- Turning body of a bench robot arm. It carries the shoulder joint and two motors.
- Datum: turning axis at shoulder height; x forward, y across, z up.
- Ring below: face at z −58, 62 mm pilot, six M6 at 50 mm radius (±30°, ±90°, ±135°), 5 mm dowel at x 50, cable slot 48 × 20 at x −44.
- Arm: 106 mm wide, with a drum of 75.5 mm radius turning about x 120.
- Arm's end stops: it works from −30° to 100° above level. A 14 mm buffer on its +y side, 63 mm from the joint's axis, lands on the cheek's top (z 38) at 103° and on the stop pad in front at −33°.
- Joint bearings: 78 mm outside, from y ±61 to ±71. Gear caps seat at y ±78, each with a 6.5 mm spigot and six M5 on a 91 mm circle.
- Motors: 52 mm across, up to 132 mm long, lying across at x −12 (mounted at y −78) and −67 (mounted at y +78), on plates with four M4 at ±22 and ±30.
- Peak torques: shoulder 80 N m, turning 45 N m.
- Holes for covers, circuit board, clips, switch and stop pad follow on a hole list.
- 600 a year.

The two joint bearings must line up across a 106 mm arm, so one stiff piece should hold both. I cast it in A356 in sand: a trough that opens upward, with 1° draft, needs no core.

The cheeks are 20 mm thick at the foot, because bearing, shim and cap spigot take 17 mm of depth. Both seats are bored in one pass. The side walls behind them carry the motors and are 8 mm at the foot. They stand 140 mm apart inside, enough for the 132 mm motor.

The floor is 12 mm thick and stops at x 56. There it clears the arm's drum by √(64² + 46²) − 75.5 = 3.3 mm, and ahead of it the drum swings through. Both are raw sand castings, which can each be 1 mm out: with the edge at x 58 the gap would be 1.7 mm, and they might rub.

At 80 N m each of a cap's six screws takes 80 / (6 × 0.0455) = 293 N across, which friction under M5 heads holds. The underside has 2.5 mm of stock for milling, and the outer faces have 1.8 to 3.5 mm, as they are cast with draft and milled flat.

CAD program (CadQuery, mm):

```python
"""Shoulder frame."""

import math
import cadquery as cq

SHOULDER_AHEAD = 120
SHOULDER_RANGE = (-30, 100)
NEAR, FAR = -1, 1
SIDES = (NEAR, FAR)
DRAFT = 1
LEAD_IN = 0.5
PITCH = {3: 0.5, 4: 0.7, 5: 0.8, 6: 1}
CLEARANCE = {4: 4.5, 6: 6.6}
BEARINGS = {"6812": (60, 78, 10)}  # bore, outside, width
THREAD_DEPTH = {  # of the blind holes
    "cap": 11.5, "shoulder cover": 8.2, "clip": 6.5, "strap": 7.5, "stop pad": 12,
}
SWITCH_D = 5
SPOT_FACE = 0.5


def circle_of(diameter, count, start=0):
    """Points of a bolt circle."""
    return [polar(diameter / 2, start + 360 * k / count) for k in range(count)]


def polar(radius, angle):
    return (radius * math.cos(math.radians(angle)), radius * math.sin(math.radians(angle)))


def grid(xs, ys):
    return [(x, y) for x in xs for y in ys]


BELT_PITCH = 3
SHOULDER_BELT = (21, 48, 369)
ELBOW_BELT = (36, 48, 501)


def belt_centres(small, large, length):
    free = length - BELT_PITCH * (small + large) / 2
    return (free + math.sqrt(free**2 - 2 * (BELT_PITCH * (large - small) / math.pi) ** 2)) / 4


RING_PILOT_D = 62
RING_HOLES = [polar(50, side * angle) for side in SIDES for angle in (30, 90, 135)]
RING_DOWEL = (50, 0)
RING_SLOT_X, RING_SLOT = -44, (48, 20)  # through ring and frame: the harness passes with its plugs on
OVERTRAVEL = 3
BUFFER_D = 14
SHOULDER_STOP_R = 63
STOP_PAD_Y = 64
STOP_PAD_D = 16
FRAME_BOTTOM, FRAME_FLOOR, FRAME_WALL_TOP = -58, -46, 38
FRAME_REAR, FRAME_FLOOR_FRONT, FRAME_CHIN = -124, 56, 150
FRAME_HEEL, FRAME_HEEL_RISE = -82, 4.5
FRAME_Y, FRAME_WALL_Y, CHEEK_Y, CHEEK_R, CHEEK_REAR = 78, 70, 58, 53, 46
FRAME_COLUMN_X = -105
SHOULDER_MOTOR_X = SHOULDER_AHEAD - belt_centres(*SHOULDER_BELT)
ELBOW_MOTOR_X = SHOULDER_AHEAD - belt_centres(*ELBOW_BELT)
MOTOR_WINDOW_D = 60
MOTOR_PLATE_HOLES = grid((-22, 22), (-30, 30))
SHOULDER_SWITCH = (62, 215)  # radius and angle about the shoulder axis
FRAME_CLIPS = [(-66, -33, FRAME_FLOOR), (-42, -74.7, FRAME_WALL_TOP)]
BOARD_X = -112
BOARD_HOLES = [*grid((-7, 12), (-48, 48)), (-6, 9)]
CAP_HOLES = circle_of(91, 6)
SHELL_POSTS = grid((-114, 58), (-69, 69))
SHELL_POST_D = 8.4
SHELL_POST_Z = 34
SHELL_SCREWS = [(-75, 72), (135, 68)]  # under the frame
STRAP_SCREW_Z = -8


def across(side, y, x=0, z=0):
    """A workplane on one side of a link, with its z pointing outward."""
    return cq.Workplane(cq.Plane((x, side * y, z), (1, 0, 0), (0, side, 0)))


def tapped(size, depth, above=0.0):
    """A blind thread from z = 0 down, with its core hole two pitches deeper; for cutEach."""
    core, floor = (size - PITCH[size]) / 2, depth + 2 * PITCH[size]
    thread = (
        cq.Workplane("XZ")
        .polyline([(0, -floor - 0.6 * core), (core, -floor), (core, -depth), (size / 2, -depth), (size / 2, above), (0, above)])
        .close()
        .revolve(360, (0, 0, 0), (0, 1, 0))
        .val()
    )
    return lambda place: thread.moved(place)


def drafted(points, radius, height):
    """A round-cornered pocket from the frame's floor, widening by the draft."""
    section = cq.Wire.makePolygon([(x, y, FRAME_FLOOR) for x, y in points], close=True)
    section = section.fillet2D(radius, section.Vertices())
    wider = section.offset2D(abs(height) * math.tan(math.radians(DRAFT)), "intersection")[0]
    return cq.Workplane(obj=cq.Solid.makeLoft([section, wider.moved(cq.Location((0, 0, height)))], True))


def frame_blank():
    """The shoulder frame before drilling, parted at its floor"""
    lean = math.tan(math.radians(DRAFT))
    front = SHOULDER_AHEAD + CHEEK_R + 1
    height = CHEEK_R - FRAME_FLOOR + 1
    first, last = 2 * DRAFT, math.degrees(math.acos(FRAME_WALL_TOP / CHEEK_R)) + 90
    start, middle, end = [
        (SHOULDER_AHEAD + x, z) for x, z in (polar(CHEEK_R, angle) for angle in (first, (first + last) / 2, last))
    ]
    blank = (
        cq.Workplane("XZ")
        .moveTo(*start)
        .threePointArc(middle, end)
        .lineTo(FRAME_REAR + (FRAME_WALL_TOP - FRAME_FLOOR) * lean, FRAME_WALL_TOP)
        .lineTo(FRAME_REAR, FRAME_FLOOR)
        .lineTo(FRAME_REAR + 0.3, FRAME_BOTTOM + FRAME_HEEL_RISE)
        .lineTo(FRAME_HEEL, FRAME_BOTTOM)
        .lineTo(FRAME_CHIN, FRAME_BOTTOM)
        .lineTo(front, FRAME_FLOOR)
        .close()
        .extrude(FRAME_Y, both=True)
    )
    half = [
        (front + 20, CHEEK_Y), (CHEEK_REAR, CHEEK_Y), (CHEEK_REAR, FRAME_WALL_Y),
        (FRAME_COLUMN_X, FRAME_WALL_Y), (FRAME_COLUMN_X, CHEEK_Y), (FRAME_REAR - 20, CHEEK_Y),
    ]
    trough = drafted([*half, *[(x, -y) for x, y in half[::-1]]], 5.5, height)
    blank = blank.cut(trough.edges("<Z").fillet(3))
    gap_y = CHEEK_Y + 0.2
    gap = [
        (FRAME_FLOOR_FRONT, -gap_y), (FRAME_FLOOR_FRONT + front, -gap_y),
        (FRAME_FLOOR_FRONT + front, gap_y), (FRAME_FLOOR_FRONT, gap_y),
    ]
    for way_up in (1, -1):
        blank = blank.cut(drafted(gap, 4, way_up * height))
    return blank


FRAME_MOTORS = ((NEAR, SHOULDER_MOTOR_X), (FAR, ELBOW_MOTOR_X))
SHOULDER_STOP = 180 - math.degrees(math.asin((FRAME_WALL_TOP + BUFFER_D / 2) / SHOULDER_STOP_R)) - SHOULDER_RANGE[1] - OVERTRAVEL
STOP_PAD_Z = polar(SHOULDER_STOP_R, SHOULDER_STOP + SHOULDER_RANGE[0] - OVERTRAVEL)[1] - (BUFFER_D + STOP_PAD_D) / 2


def on_cheek_front(y, z):
    """A workplane on the frame's front, square to it."""
    x, top = polar(CHEEK_R, 2 * DRAFT)
    lean = (CHEEK_R + 1 - x) / (top - FRAME_FLOOR)
    return cq.Workplane(cq.Plane((SHOULDER_AHEAD + x + (top - z) * lean, y, z), (0, 1, 0), (1, 0, lean)))


floor, wall, cheek = FRAME_FLOOR - FRAME_BOTTOM, FRAME_Y - FRAME_WALL_Y, FRAME_Y - CHEEK_Y
part = frame_blank()
seat_d = BEARINGS["6812"][1]
for side, motor_x in FRAME_MOTORS:
    shoulder = across(side, FRAME_Y, SHOULDER_AHEAD)
    part = part.copyWorkplane(shoulder).cskHole(seat_d, seat_d + 2 * LEAD_IN, 90, cheek + 1)
    part = part.copyWorkplane(shoulder).pushPoints(CAP_HOLES).cutEach(tapped(5, THREAD_DEPTH["cap"]), True)
    motor = across(side, FRAME_Y, motor_x)
    part = part.copyWorkplane(motor).hole(MOTOR_WINDOW_D, wall + 1)
    part = part.copyWorkplane(motor).pushPoints(MOTOR_PLATE_HOLES).hole(4, wall + 1)
part = (
    part.copyWorkplane(across(NEAR, FRAME_Y, SHOULDER_AHEAD))
    .pushPoints([polar(*SHOULDER_SWITCH)])
    .hole(SWITCH_D, cheek + 1)
)
for side in SIDES:
    strap = across(side, FRAME_Y, SHELL_POSTS[2][0], STRAP_SCREW_Z)
    part = part.copyWorkplane(strap).cutEach(tapped(4, THREAD_DEPTH["strap"]), True)
part = part.copyWorkplane(on_cheek_front(STOP_PAD_Y, STOP_PAD_Z)).cutEach(tapped(6, THREAD_DEPTH["stop pad"], above=0.1), True)
part = part.copyWorkplane(cq.Workplane("XY")).pushPoints(FRAME_CLIPS).cutEach(tapped(3, THREAD_DEPTH["clip"]), True)
part = part.cut(
    cq.Workplane("XY", origin=(RING_SLOT_X, 0, FRAME_BOTTOM)).slot2D(*RING_SLOT, 90).extrude(floor)
)

floor_top = cq.Workplane("XY", origin=(0, 0, FRAME_FLOOR))
part = part.copyWorkplane(floor_top).pushPoints(RING_HOLES).cboreHole(CLEARANCE[6], 11, 2, floor)
part = part.copyWorkplane(floor_top).pushPoints([RING_DOWEL]).hole(5, floor)
part = (
    part.copyWorkplane(floor_top)
    .pushPoints([(BOARD_X + x, y) for x, y in BOARD_HOLES])
    .cboreHole(3, 8, SPOT_FACE, floor)
)
part = (
    part.copyWorkplane(cq.Workplane("XY", origin=(0, 0, FRAME_WALL_TOP)))
    .pushPoints(SHELL_POSTS)
    .hole(SHELL_POST_D + 1.1, FRAME_WALL_TOP - SHELL_POST_Z)
)

underside = cq.Workplane(cq.Plane((0, 0, FRAME_BOTTOM), (1, 0, 0), (0, 0, -1)))
part = part.copyWorkplane(underside).cskHole(RING_PILOT_D, RING_PILOT_D + 2 * LEAD_IN, 90, floor)
part = (
    part.copyWorkplane(underside)
    .pushPoints(SHELL_POSTS[:2])
    .cboreHole(CLEARANCE[4], 9, SHELL_POST_Z - FRAME_BOTTOM - 10, SHELL_POST_Z - FRAME_BOTTOM)
)
part = (
    part.copyWorkplane(underside)
    .pushPoints([(x, side * y) for x, y in SHELL_SCREWS for side in SIDES])
    .cutEach(tapped(4, THREAD_DEPTH["shoulder cover"]), True)
)

result = part
```
